At the back of a hydraulic gear pump, one piece closes the gear chamber, takes the nuts of the bolts that hold the housing together, and shows for good which way the shaft turns. Measured from its joint face, with the origin midway between the gear axes at y = ±9.75 mm, it meets a body 65 mm wide and 70 mm high with sloping top and bottom, 4 mm pins standing out 5 mm at y = ±30.5 mm, and M8 bolts at x, y = ±20 mm that reach 20 mm past the joint and carry a 1.6 mm washer and 6.8 mm nut, tightened with a socket 20 mm in outside diameter. The drive axis is the one at y = +9.75 mm, and the shaft turns clockwise seen from behind the cover. Oil at up to 230 bar and 80 °C pushes on it with at most 33 kN inside a rubber loop, there are 32 mm of room behind the joint, and 20,000 are needed a year.

A shape with sunk seats, a thick middle and a raised mark suits gravity die casting. A356 in temper T6 gives the strength, and only the joint face and holes need machining.

The plate is 13 mm thick, sunk to 9.5 mm at the nuts. Washer and nut then end 17.9 mm from the joint, so the bolts stand 2.1 mm through. Each seat has a 10.5 mm radius for the socket and opens toward the corner.

Pressure bows the cover most between the bolts. A boss 50.5 mm long and 21 mm wide crosses the middle there and rises to 23 mm. Two blind 14 mm cores keep it from being a thick lump, yet leave 9.5 mm of metal over the chamber.

The pin holes are 4.03 mm, for a sliding fit. A raised arrow curves round the drive axis.

The part in CadQuery (millimetres):

```python
"""Rear cover. The joint face is z = 0."""

from math import cos, radians, sin, tan
import cadquery as cq

CAST_STOCK = 1
DRAFT, CORE_DRAFT = 1.5, 2
MOUNT_Y = 71.9
SHAFT_Y = MOUNT_Y / 2 - 26.2
BODY_W = 65
RIDGE_W = 9
ROOF_ANGLE = 18
BOLT_PITCH = 40
BOLT_HOLE_D = 8.5
DOWEL_Y = 30.5
DOWEL_D = 4
DOWEL_HOLE_L = 6
DOWEL_SLIP = DOWEL_D + 0.03
COVER_H, COVER_R, COVER_T = 70.8, 5, 13
SEAT_T, SEAT_R, SEAT_ANGLE, SEAT_FLARE = 9.5, 10.5, 36, 8  # nut seats, opening toward the corners, with room for a 20 mm socket
BOSS_W, BOSS_D, BOSS_T = 50.5, 21, 23
BOSS_CORE_D, BOSS_CORE_PITCH = 14, 23
ARROW_R, ARROW_SWEEP, ARROW_W, ARROW_H = 14, 30, 2.5, 0.6  # raised arrow for the way of rotation
SHAFTS = [(0, SHAFT_Y), (0, -SHAFT_Y)]
DOWELS = [(0, DOWEL_Y), (0, -DOWEL_Y)]
BOLTS = [(x * BOLT_PITCH / 2, y * BOLT_PITCH / 2) for x, y in ((1, 1), (-1, 1), (-1, -1), (1, -1))]


def polar(r, angle, about=(0, 0)):
    return about[0] + r * cos(radians(angle)), about[1] + r * sin(radians(angle))


def four_ways(quarter):
    """A closed outline from its first quarter, symmetric about both axes."""
    half = quarter + [(-x, y) for x, y in reversed(quarter) if x]
    return half + [(x, -y) for x, y in reversed(half) if y]


def blind_hole(d, depth, mouth=0.3):
    """A drilled hole going up from z = 0, with its chamfer and its 140 degree point."""
    r = d / 2
    profile = [(0, 0), (r + mouth, 0), (r, mouth), (r, depth), (0, depth + r * tan(radians(20)))]
    return cq.Workplane("XZ").polyline(profile).close().revolve(360, (0, 0, 0), (0, 1, 0))


def pocket(outline, top, depth, angle, floor_r):
    """What a die core takes out: the outline from z = top down, drafted, with a rounded floor."""
    core = outline.extrude(depth, taper=angle).faces(">Z").edges().fillet(floor_r)
    return core.rotate((0, 0, 0), (1, 0, 0), 180).translate((0, 0, top))


def roof_outline(width, height, corner_r):
    """The outline that body and cover share: flat sides, and two slopes up to a narrow ridge."""
    eaves = height / 2 - (width - RIDGE_W) / 2 * tan(radians(ROOF_ANGLE))
    points = four_ways([(width / 2, eaves), (RIDGE_W / 2, height / 2)])
    return cq.Sketch().polygon(points + points[:1]).vertices().fillet(corner_r)


def cover_casting():
    """Gravity die casting: a plate with sunk nut seats and a boss across its back."""
    low, high = SEAT_ANGLE - SEAT_FLARE, SEAT_ANGLE + SEAT_FLARE
    seat_start = polar(SEAT_R, high + 90, BOLTS[0])
    seat_end = polar(SEAT_R, low - 90, BOLTS[0])
    seat = (
        cq.Workplane("XY")
        .moveTo(*seat_start)
        .threePointArc(polar(SEAT_R, SEAT_ANGLE + 180, BOLTS[0]), seat_end)
        .lineTo(*polar(2 * BODY_W, low, seat_end))
        .lineTo(*polar(2 * BODY_W, high, seat_start))
        .close()
    )
    seat_cores = (
        pocket(seat, COVER_T, COVER_T - SEAT_T, CORE_DRAFT, 1.3)
        .mirror("YZ", union=True)
        .mirror("XZ", union=True)
    )

    boss_core = cq.Workplane("XY").moveTo(BOSS_CORE_PITCH / 2, 0).circle(BOSS_CORE_D / 2)
    boss_cores = pocket(boss_core, BOSS_T, BOSS_T - SEAT_T, CORE_DRAFT, 2).mirror("YZ", union=True)

    head = 90 - ARROW_SWEEP / 3
    inner, outer = ARROW_R - ARROW_W / 2, ARROW_R + ARROW_W / 2
    middle, end = head + ARROW_SWEEP / 2, head + ARROW_SWEEP
    tip = polar(ARROW_R, head, SHAFTS[0])
    arrow = (
        cq.Workplane("XY", origin=(0, 0, COVER_T))
        .moveTo(*polar(outer, head, SHAFTS[0]))
        .threePointArc(polar(outer, middle, SHAFTS[0]), polar(outer, end, SHAFTS[0]))
        .tangentArcPoint(polar(inner, end, SHAFTS[0]), relative=False)
        .threePointArc(polar(inner, middle, SHAFTS[0]), polar(inner, head, SHAFTS[0]))
        .tangentArcPoint(polar(outer, head, SHAFTS[0]), relative=False)
        .close()
        .extrude(ARROW_H)
        .polyline([polar(1.5 * ARROW_W, head - 90 + a, tip) for a in (0, 120, 240)])
        .close()
        .extrude(ARROW_H)
    )

    boss = (
        cq.Workplane("XY", origin=(0, 0, SEAT_T))
        .slot2D(BOSS_W, BOSS_D)
        .extrude(BOSS_T - SEAT_T, taper=CORE_DRAFT)
        .faces(">Z")
        .edges()
        .fillet(1.5)
    )

    # the rim of the back, and of the seats where they open through the outer wall
    plate = (
        cq.Workplane("XY", origin=(0, 0, -CAST_STOCK))
        .placeSketch(roof_outline(BODY_W, COVER_H, COVER_R))
        .extrude(COVER_T + CAST_STOCK, taper=DRAFT)
        .cut(seat_cores)
        .faces()
        .filter(lambda f: f.BoundingBox().zmin < 0 or f.Center().z > COVER_T - 0.01)
        .edges()
        .filter(lambda e: e.BoundingBox().zmin > 0)
        .fillet(1.1)
    )
    return plate.union(boss).cut(boss_cores).union(arrow)


casting, dowel_hole = cover_casting(), blind_hole(DOWEL_SLIP, DOWEL_HOLE_L)
stock = cq.Workplane("XY").box(2 * BODY_W, 2 * COVER_H, 2 * CAST_STOCK).translate((0, 0, -CAST_STOCK))
bolt_holes = cq.Workplane("XY").pushPoints(BOLTS).circle(BOLT_HOLE_D / 2).extrude(COVER_T)

cover = casting.cut(stock).cut(bolt_holes)
for x, y in DOWELS:
    cover = cover.cut(dowel_hole.translate((x, y, 0)))

result = cover
```
